- First arm of a robot's camera neck. It joins two gear drives whose output faces lie in one plane, axes 285 mm apart.
- Datum: the base drive's axis, on that plane.
- Base output: 62 mm across, eight M4 threads on 46 mm, centring bore 31 mm and 1 mm deep.
- Elbow output: 54 mm across, twelve M3 on 40 mm, centring bore 29 mm and 1 mm deep.
- A cable tube runs through each drive and turns with the arm; its head is 27 mm across, for a press fit.
- A 4.4 mm cable bundle goes from tube to tube and must be laid in from the side, then kept dry.
- A side plate is held by six M4 screws, at 66, 142.5 and 219 mm, 18 mm either side of the centre line.
- Torque: 40 Nm, 82 peak. Lean: 10 to 65° from upright, to the left as you face the outputs.
- Outdoors; 100 a year.

Arm and cable duct can be one piece. I mill it from 6061 flat bar to 22 mm thick and 54 mm wide between the drives, and anodise it.

A channel 18 mm wide opens into a round pocket over each drive. The 5 mm floor takes the drive screws and the pressed tubes. At the weakest section, through the side plate's holes, 82 Nm gives about 10 MPa. Stiffness and room for the cable set the size, not strength.

On the other face, two 0.8 mm high pilots centre the arm in the outputs. Both are cut in one set-up, which keeps the axes true.

A rebate round the channel, 3 mm wide and 1 mm deep, takes a foam seal, and the rims have M3 threads for a flat lid. Should water still get in, a 3 mm weep hole at the foot lies on the low side at every lean.

CAD program (CadQuery, mm):

```python
"""Lower link."""

import math
import cadquery as cq

CLEARANCE = {3: 3.4, 4: 4.5, 5: 5.5, 6: 6.6, 8: 9}  # ISO 273, medium


def sin(degrees):
    return math.sin(math.radians(degrees))


def cos(degrees):
    return math.cos(math.radians(degrees))


def bolt_circle(d, count, start=0):
    return [(d / 2 * cos(start + 360 * k / count), d / 2 * sin(start + 360 * k / count)) for k in range(count)]


def both(points):
    """Each point and its mirror image across y = 0."""
    return [(p[0], side * p[1], *p[2:]) for p in points for side in (-1, 1)]


def shifted(points, by):
    return [(x + by[0], y + by[1]) for x, y in points]


RIM_GAP = 1
LOWER_L = 285
BASE = dict(  # hollow strain wave unit 20 and frameless motor 70 x 10
    shaft=26, output=62, output_holes=bolt_circle(46, 8, 22.5), output_m=4)
ELBOW = dict(  # hollow strain wave unit 17 and frameless motor 60 x 10
    shaft=24, output=54, output_holes=bolt_circle(40, 12, 15), output_m=3)
TUBE_HEAD = 27
BEAM_W, BEAM_T, BEAM_FLOOR, BEAM_PILOT, CHANNEL_W = 54, 22, 5, 0.8, 18
BEAM_RIM, CHANNEL_SEAL_W = 7, 3  # the rim round each reducer's output carries the cover's seal and end screws
CHANNEL_SCREWS = [(u + way * (joint["output"] + BEAM_RIM) / 2 * cos(a), (joint["output"] + BEAM_RIM) / 2 * sin(a))
                  for u, way, joint in ((0, 1, BASE), (LOWER_L, -1, ELBOW)) for a in (-75, 75, 180)]
WEEP_D, WEEP_ANGLE = 3, 140  # from the link's axis: the low side of its foot at every lean
LOWER_SPACERS = both([(u, 18) for u in (66, 142.5, 219)])
BEAM_WEEP = cq.Plane((0, 0, BEAM_FLOOR + 2), (0, 0, 1), (cos(WEEP_ANGLE), sin(WEEP_ANGLE), 0))


def disc(d, z0, z1, at=((0, 0),)):
    return cq.Workplane("XY", origin=(0, 0, z0)).pushPoints(at).circle(d / 2).extrude(z1 - z0)


def dog_bone(length, width, r0, r1, blend):
    return (
        cq.Workplane("XY")
        .circle(r0).extrude(BEAM_T)
        .union(cq.Workplane("XY").box(length, width, BEAM_T, centered=(False, True, False)))
        .union(cq.Workplane("XY").moveTo(length, 0).circle(r1).extrude(BEAM_T))
        .edges("|Z").filter(lambda e: abs(abs(e.Center().y) - width / 2) < 0.01)
        .fillet(blend)
    )


def channel(out):
    """The lower link's channel and pockets, larger by this much all round."""
    return dog_bone(LOWER_L, CHANNEL_W + 2 * out, BASE["output"] / 2 - 3 + out, ELBOW["output"] / 2 - 3 + out, 8 - out)


beam = dog_bone(LOWER_L, BEAM_W, BASE["output"] / 2 + BEAM_RIM, ELBOW["output"] / 2 + BEAM_RIM, 40)
for out, floor in ((0, BEAM_FLOOR), (CHANNEL_SEAL_W, BEAM_T - RIM_GAP)):  # the channel, and the rebate for its seal
    beam = beam.cut(channel(out).translate((0, 0, floor)))
for u, joint in ((0, BASE), (LOWER_L, ELBOW)):
    beam = (
        beam
        .union(disc(joint["shaft"] + 4.96, -BEAM_PILOT, 0, [(u, 0)]))  # pilot in the reducer's output
        .cut(disc(TUBE_HEAD, -BEAM_PILOT, BEAM_FLOOR, [(u, 0)]))
        .cut(disc(CLEARANCE[joint["output_m"]], 0, BEAM_FLOOR, shifted(joint["output_holes"], (u, 0))))
    )
beam = (
    beam
    .cut(disc(CLEARANCE[4], 0, BEAM_T, LOWER_SPACERS))
    .cut(disc(3, BEAM_T - 10, BEAM_T, CHANNEL_SCREWS))
    .cut(cq.Workplane(BEAM_WEEP).circle(WEEP_D / 2).extrude(BASE["output"]))
)

result = beam
```
